Thick cables carry current to and from the circuit board of a 20 kW solar inverter. Each ends in a ring lug, and this part joins the lug to the board.

- Current: 32 A, continuous.
- Datum: the board's upper face, on the lug screw's axis.
- Board: 2 mm thick, with four plated holes of 2.6 mm at x = ±6.4, y = ±3, for soldering.
- Lug: M4, 1 mm thick; its cable leaves along x.
- Screw: M4 x 8 with a 1 mm washer. It must not reach the board.
- Nut: an M4 clinch nut, pressed in from below, 7.9 mm across, with a shank of 5.4 mm diameter and 0.9 mm length.
- The solder joints must share the tightening torque.
- Neighbours: the same kind of connection, as close as 18 mm along y from middle to middle, at up to 1,100 V; keep 4.5 mm of air between them.
- Place: a sealed, dry housing.
- Yearly need: 360,000.

A cable lug needs a firm metal seat above the board and a short path for 32 A into it. I make the terminal a small bridge, folded from 1.2 mm brass. Brass conducts, folds well and takes solder once tinned. At 360,000 a year a progressive die pays.

Four legs, each 2 x 1.2 mm, carry 32 / (4 x 2.4) = 3.3 A/mm². They sit 7.1 mm from the screw's axis, so all four share its torque. The sides' lower edges stand on the board and take the downward push.

The top lies 9 mm up. With lug and washer, the 8 mm screw then ends 9 + 1 + 1 - 8 = 3 mm above the board. The sheet is thicker than the nut's 0.9 mm shank, so the lug lies on the brass and not on the nut. Between the bends, 9.2 mm of flat underside takes the 7.9 mm nut. Along y the nut's axis is only 6 mm from the brass's ends, 0.9 mm less than the usual 6.9 mm for an M4 clinch nut, so free ends could bulge and the nut turn under the screw. A length of 13.8 mm would leave just 4.2 mm to the next terminal, where 4.5 mm is needed. So I keep 12 mm, and two jaws of the press tool close on the ends before the nut goes in. The brass then can't bulge, and flows into the nut's groove instead.

At 12 mm long, the terminal leaves 6 mm to the next one.

The model, in build123d:

```python
"""Board terminal. A tinned bridge on four legs, with a clinch nut under it for a ring lug's screw."""

from build123d import *

TERMINAL_W, TERMINAL_L, TERMINAL_H, TERMINAL_T, TERMINAL_R, TERMINAL_LEG, TERMINAL_LEG_PITCH = 14, 12, 9, 1.2, 1.2, 2, 6
CLINCH_HOLE = {3: 4.2, 4: 5.4}
PIN_L = 3.5
TERMINAL_PINS = [(i * (TERMINAL_W - TERMINAL_T) / 2, j * TERMINAL_LEG_PITCH / 2, 2.6) for i in (-1, 1) for j in (-1, 1)]
CUT = Mode.SUBTRACT


def channel(width, height, t, r=None):
    """The section of a sheet bent to a U, its web's outside on y = 0. The inner radius is r, or one thickness."""
    with BuildSketch() as section:
        Rectangle(width, height, align=(Align.CENTER, Align.MIN))
        fillet(section.vertices().group_by(Axis.Y)[0], (r or t) + t)
        with Locations((0, t)):
            RectangleRounded(width - 2 * t, 2 * height, r or t, align=(Align.CENTER, Align.MIN), mode=CUT)
    return section.sketch


def terminal_side():
    """A side of the terminal, with Y up from the board: it stands on its shoulders, and two legs pass through."""
    with BuildSketch() as side:
        Rectangle(TERMINAL_L, TERMINAL_H, align=(Align.CENTER, Align.MIN))
        fillet(side.vertices().group_by(Axis.Y)[0], 0.6)
        with Locations(*[(y, 0) for _, y, _ in TERMINAL_PINS[:2]]):
            RectangleRounded(TERMINAL_LEG, 2 * PIN_L, 0.6)
        fillet(side.vertices().filter_by_position(Axis.Y, -0.01, 0.01).sort_by(Axis.X)[1:-1], 0.3)
    return side.sketch


t = TERMINAL_T
with BuildPart() as terminal:
    extrude(Plane.XZ * Pos(0, TERMINAL_H) * Rot(0, 0, 180) * channel(TERMINAL_W, TERMINAL_H + PIN_L, t, TERMINAL_R),
            amount=TERMINAL_L / 2, both=True)
    extrude(Plane.YZ * terminal_side(), amount=TERMINAL_W, both=True, mode=Mode.INTERSECT)
    # The nut sits close to both ends, so the press tool's jaws hold them while it goes in.
    Hole(CLINCH_HOLE[4] / 2)

result = terminal.part
```
